Under the floor of the mill's cold chamber, a silicone diaphragm is held by its rim. The part wanted here presses that rim against the floor. The diaphragm has to be changed from above, as nobody can reach below.

Sizes are from the common axis and the floor's underside. The 2 mm floor has an opening of 178 mm and six 4.5 mm holes on a 193 mm circle, the first at 15 degrees. The diaphragm is 208 mm across and 1.5 mm thick, with sealing beads 0.5 mm high on top at radii of 91.5 and 101.5 mm. Between the beads it has six 4.5 mm holes in line with the floor's. Its middle moves from 13 mm below the rim to 21 mm above, up to 35 times a second.

Foam insulation leaves a pocket 216 mm across and 15 mm deep.

The place is wet and as cold as -50 °C, and no water may pass through the screw holes. 300 a year.

Screws can only come from above, so the threads have to be in this ring. Six blind M4 holes end 3 mm before its underside, and no water runs down through them. That depth, with enough thread, leads to a 12 mm thickness. It also keeps the ring straight between screws about 100 mm apart, so the beads are pressed evenly.

A recess 209 mm across and 1.5 mm deep takes the diaphragm's rim. Outside it a lip 2.5 mm wide seats on the floor, metal to metal. The squeeze is then set by the recess and not by how hard someone turns the screws: the rubber just fits, and its 0.5 mm beads are pressed flat.

The bore is 178 mm, like the floor's opening. Its upper edge is rounded by 1.5 mm, because the diaphragm bends over it on every downward stroke.

The ring is laser-cut from aluminium 6061-T6 plate; recess and radius are then machined and the holes drilled and tapped. Anodising protects it from the water.

The part in build123d (millimetres):

```python
"""Clamp ring."""

from math import cos, radians, sin
from build123d import *

HIGH = (Align.CENTER, Align.CENTER, Align.MAX)
UP = (0, 0, 1)
MOUTH = 178
CLAMP_RIM = (209, 214)
CLAMP_T = 12
CLAMP_TAPS = 9
MEMBRANE = 1.5
EDGE_R = 1.5
CLAMP_SCREWS = [(96.5 * cos(radians(a)), 96.5 * sin(radians(a))) for a in range(15, 360, 60)]


def at(point, way, across=None):
    return Plane(point, x_dir=across, z_dir=way).location


def holes(points, d, deep, way=UP):
    """Holes in the piece in hand, to that depth on both sides of each point."""
    with Locations(*[at(p, way) for p in points]):
        Cylinder(d / 2, 2 * deep, mode=Mode.SUBTRACT)


with BuildPart() as ring:
    Cylinder(CLAMP_RIM[1] / 2, CLAMP_T, align=HIGH)
    CounterBoreHole(MOUTH / 2, CLAMP_RIM[0] / 2, MEMBRANE)  # the lip left outside the recess seats on the floor, so the recess sets the squeeze
    fillet(ring.edges().filter_by(GeomType.CIRCLE).group_by(SortBy.RADIUS)[0].sort_by(Axis.Z)[-1], EDGE_R)
    holes(CLAMP_SCREWS, 4, CLAMP_TAPS)  # blind, so that no water passes

result = ring.part
```
